This block joins a spray drone's front right folding arm to its frame. Datum: the centre of the arm's butt face, x out along the arm, z along the fold pin, +y forward.

Requirements:
- Seat on the frame rail's outer face, which crosses the x axis at -60. The arm points 38.5° forward of the rail's normal and droops 3.5°; the rail rises 13° to the nose.
- Take four M8 screws (±25 along the rail, ±22 across), which reach 15.4 mm in, and two 6 mm dowels at ±24 across.
- Hold two 10 mm pins at x = 10: the fold pin at y = -41, a latch lever's at y = +41. Their lugs are 41.8 mm high over the bushes.
- Let the arm fold 131° aft.
- Meet the butt face of the arm's sleeve, which is 61 mm wide, or 51 mm between its 5 mm chamfers.
- Pass two 6.5 mm leads and a 4 mm one.
- Carry a catch on top, by M4 screws at (-42, -46.5) and (-6, -46.5).
- Bear 350 N of lift at x = 660.
- 200 a year.

Seat, butt face and pin holes lie at compound angles and must be true to each other, so I mill the block from 6061-T6 and anodise it.

The lift puts 231 N m on the butt face. I make the block 76 mm high, so the upper edge is 38 mm above the middle of the pins, and each pin pulls with 231 / 0.038 / 2 = 3.0 kN. Each pin sits in two ears, 17 mm thick and 20 mm wide, with a 42 mm gap for the lugs. Even if one ear took the whole pull it would see 3000 / (10 x 17) = 18 MPa. Fillets of 5 mm ease the fork's root and leave 62 - 2 x 5 = 52 mm of flat for the sleeve's 51 mm. Fillets of 6.5 mm would leave only 49 mm: the sleeve's edges would ride up on them and hold the faces 0.08 mm apart.

A solid block would be heavy. Pockets 22 mm deep from top and bottom leave 17 mm at the seat for the M8 threads, 12 mm behind the butt face and 4.5 mm at the side. Between them runs a 26 mm bore for the leads, with a 4 mm radius at its mouth, where they bend as the arm folds.

The butt face needs those 12 mm. The arm presses on its upper edge with 231 / 0.038 = 6.1 kN, 22 mm above the pocket's floor. From y = -16.5 toward the fold pin the pockets open right through, so of the 62 mm between the ears only 31 + 16.5 = 47.5 mm stands on a floor. That bends the wall with 6100 x 22 / (47.5 x 12² / 6) = 118 MPa, and 6061-T6 yields at about 275 MPa. A wall of 6 mm would see 471 MPa and give way.

The part in OpenSCAD (millimetres):

```openscad
// Front right hinge block.

$fn = 96;
eps = 0.01;

SIDES = [-1, 1];  // right, left
PITCH = [[3, 0.5], [4, 0.7], [5, 0.8], [6, 1], [8, 1.25]];  // ISO 261, coarse
FRAME_SLOPE = 13;
CORNER_BOLTS = [for (y = [-25, 25], z = [-22, 22]) [y, z]];  // M8, 10.9, at 18 kN: their friction carries the arm's moment
CORNER_DOWELS = [-24, 24];
DOWEL_D = 6;
ARM_HEADING = 38.5;
ARM_RISE = -3.5;
BUTT = 60;
HEAD_H = 76;
PIN_D = 10;  // fold pin at -y, lever pin at +y
PIN_X = 10;
PIN_Y = 41;
FORK_R = 10;
FORK_GAP = 42;
FORK_FILLET = 5;  // the fillets stay clear of the sleeve's butt face
STOW_SCREWS = [[-42, -46.5], [-6, -46.5]];
MOUTH_R = 4;
BLOCK_HEADING = 38;
BLOCK_SEAT = 40;
BLOCK_BORE = 26;
BLOCK_WALLS = [17, 12, 4.5];  // at the seat, the butt and the side
BLOCK_POCKET_DEPTH = 22;
BLOCK_WEB = 16.5;  // open right through beside the bore
BLOCK_POCKET_R = 6.5;  // the pockets' corners

function unit(v) = v / norm(v);

// The points that round corner p, between its neighbours a and b.
function arc(a, p, b, r) =
    let (u = unit(a - p), v = unit(b - p),
         half = acos(u * v) / 2,
         centre = p + unit(u + v) * r / sin(half),
         start = p + u * r / tan(half) - centre,
         from = atan2(start[1], start[0]),
         turn = (u[0] * v[1] - u[1] * v[0] < 0 ? 1 : -1) * (180 - 2 * half),
         steps = ceil($fn * abs(turn) / 360))
    [for (i = [0:steps]) centre + r * [cos(from + turn * i / steps), sin(from + turn * i / steps)]];

function xy(c) = [c[0], c[1]];

// A face through corners [u, v], or [u, v, radius] where they are rounded.
module outline(corners) {
    n = len(corners);
    polygon([for (i = [0:n - 1])
        each len(corners[i]) == 3
            ? arc(xy(corners[(i + n - 1) % n]), xy(corners[i]), xy(corners[(i + 1) % n]), corners[i][2])
            : [corners[i]]]);
}

// A blind thread, down from the origin. It has its core drilled three pitches deeper.
module tap(d, depth) {
    pitch = lookup(d, PITCH);
    translate([0, 0, -depth]) cylinder(d = d, h = depth + eps);
    translate([0, 0, -depth - 3 * pitch]) cylinder(d = d - pitch, h = 3 * pitch + eps);
}

// The rail's axes at the arm's root: its outer face is at x = 0, the rail at +x.
module rail_frame() {
    translate([-BUTT, 0, 0])
        rotate([0, ARM_RISE, 0])
            rotate([-FRAME_SLOPE, 0, -180 - ARM_HEADING])
                children();
}

module block_holes() {
    rail_frame() {
        for (p = CORNER_BOLTS)
            translate([0, p[0], p[1]]) rotate([0, 90, 0]) tap(8, p[0] < 0 ? 17.5 : 21);
        for (z = CORNER_DOWELS)
            translate([-13.5, 0, z]) rotate([0, 90, 0]) cylinder(d = DOWEL_D + 0.03, h = 13.5 + eps);
    }
    for (p = STOW_SCREWS)
        translate([p[0], p[1], HEAD_H / 2]) tap(4, 10);
    for (s = SIDES)
        translate([PIN_X, s * PIN_Y, 0]) cylinder(d = PIN_D, h = HEAD_H + 2 * eps, center = true);
    translate([-BUTT - 14, 0, 0]) rotate([0, 90, 0]) cylinder(d = BLOCK_BORE, h = BUTT + 14 + eps);
}

// In plan: the pocket in the top and the bottom, and the part of it that goes right through.
// A boss in its side takes a screw of the stow catch.
seat = BLOCK_WALLS[0];
butt = BLOCK_WALLS[1];
side = BLOCK_WALLS[2];
boss_x = STOW_SCREWS[0][0];
boss_y = STOW_SCREWS[0][1];
r = BLOCK_POCKET_R;
function slant(y) = (seat + y * sin(BLOCK_HEADING)) / cos(BLOCK_HEADING) - BUTT;
low = side - PIN_Y - FORK_R;
high = ((BUTT - butt) * cos(BLOCK_HEADING) - seat) / sin(BLOCK_HEADING);
pocket_toe = (side - BLOCK_SEAT) * cos(BLOCK_HEADING) - seat * sin(BLOCK_HEADING);  // the side wall goes on along the block's slanted toe
wall = [
    [slant(pocket_toe), pocket_toe, r],
    [boss_x - 12, low, r],
    [boss_x - 4, boss_y + 4.5, r],
    [boss_x + 4, boss_y + 4.5, r],
    [boss_x + 12, low, r],
    [-butt - 12, low, r],
    [-butt, low + 8, r],
];
pocket = concat(wall, [[-butt, high, r]]);
window = concat(wall, [[-butt, -BLOCK_WEB, r], [slant(-BLOCK_WEB), -BLOCK_WEB, r]]);

// What is turned off the mouth of the bore in the butt face.
module rounded_mouth(d) {
    rotate([0, 90, 0])
        rotate_extrude()
            difference() {
                translate([d / 2 - 1, -MOUTH_R]) square([MOUTH_R + 1, MOUTH_R + eps]);
                translate([d / 2 + MOUTH_R, -MOUTH_R]) circle(MOUTH_R);
            }
}

// In plan: along the rail toward the middle, and out from the rail.
along = [-sin(BLOCK_HEADING), -cos(BLOCK_HEADING)];
out = [cos(BLOCK_HEADING), -sin(BLOCK_HEADING)];
root = [-BUTT, 0];
inner = PIN_Y - FORK_R;
outer = PIN_Y + FORK_R;
toe = root + along * BLOCK_SEAT;
heel = root - along * BLOCK_SEAT;
cheek = [-4, outer];
boss = toe + out * ((outer - abs(toe[1])) / sin(BLOCK_HEADING));
plan = [
    toe - out * 10,
    [boss[0], boss[1], 2],
    [PIN_X, -outer],
    [PIN_X, -inner],
    [0, -inner, FORK_FILLET],
    [0, inner, FORK_FILLET],
    [PIN_X, inner],
    [PIN_X, outer],
    [cheek[0], cheek[1], 6],
    heel + (heel - cheek) * 0.6,
];

difference() {
    union() {
        linear_extrude(height = HEAD_H, center = true) outline(plan);
        for (s = SIDES)
            translate([PIN_X, s * PIN_Y, 0]) cylinder(r = FORK_R, h = HEAD_H, center = true);
    }
    translate([0, -3 * PIN_Y / 2, -FORK_GAP / 2]) cube([3 * FORK_R, 3 * PIN_Y, FORK_GAP]);
    rail_frame() translate([0, -100, -100]) cube([100, 200, 200]);
    for (s = SIDES)
        translate([0, 0, s * (HEAD_H - BLOCK_POCKET_DEPTH + eps) / 2])
            linear_extrude(height = BLOCK_POCKET_DEPTH + eps, center = true) outline(pocket);
    linear_extrude(height = 2 * HEAD_H, center = true) outline(window);
    block_holes();
    rounded_mouth(BLOCK_BORE);
}
```
